- Guides one fork of a truck under a battery tray, and is the tray's foot when it is set down.
- Datum: the tray's underside.
- The tray is 1,158 long in the fork's direction, of 6 mm sheet, with two of these welded beneath it at 240 either side of its middle.
- Forks: up to 125 wide and 45 thick.
- In the cart, a floor lies 58 below the datum. The tray rolls above it and must not touch.
- Tray and cells weigh 13.1 kN, shared by the two.
- Handled roughly, on concrete. 60 a year.

The fork needs a roof and two sides but no bottom: with only 58 mm down to the cart's floor, a closed tube would waste height. So the channel is a U, lying back up, of 5 mm S235, laser-cut and bent twice.

It is 150 wide outside and 140 inside. The inside bends have a radius of 5, which leaves 130 flat for a 125 mm fork. The back takes 5 of the height, so a fork has 53 mm to enter, 8 more than it needs.

The legs reach 50 below the tray. That covers the fork's full thickness and keeps 8 mm off the cart's floor while rolling. Set down, the tray stands on four leg edges. A fork of the full 45 mm then has no play left, so the tray goes on two bearers to free it. They lie along the forks, outside the channels, and are at least 60 high, which keeps the legs 10 or more off the concrete. Laid across under the legs, they would trap the fork just as the concrete does.

Each runs the tray's whole 1,158 mm and stiffens its thin bottom.

CAD program (CadQuery, mm):

```python
"""Fork channel. Lies back up under the tray, but is drawn the other way up: z = 0 is the face that meets the tray, and the legs rise from it to z = 50. A truck takes the drawn tray on its forks, raises it over the screws that stop it at the cart, and backs out; set down, it stands on these."""

import cadquery as cq

CELL = (191, 198, 402)
CELL_ROWS = (6, 4)
PACKING = (380, 380, 12)
TRAY_T = 6
FORK_CHANNEL = (150, 50, 5)
TRAY = (CELL_ROWS[0] * CELL[0] + PACKING[2], CELL_ROWS[1] * CELL[1] + PACKING[2] + 2 * TRAY_T, 394)


def u_channel(length, width, leg, t):
    """A U of that outside width along x, standing on its back, bent at right angles to an inside radius of t."""
    inside = (
        cq.Workplane("XY", origin=(0, 0, t))
        .box(length, width - 2 * t, leg - t, centered=(True, True, False))
        .edges("|X and <Z")
        .fillet(t)
    )
    return (
        cq.Workplane("XY")
        .box(length, width, leg, centered=(True, True, False))
        .edges("|X and <Z")
        .fillet(2 * t)
        .cut(inside)
    )


result = u_channel(TRAY[0], *FORK_CHANNEL)
```
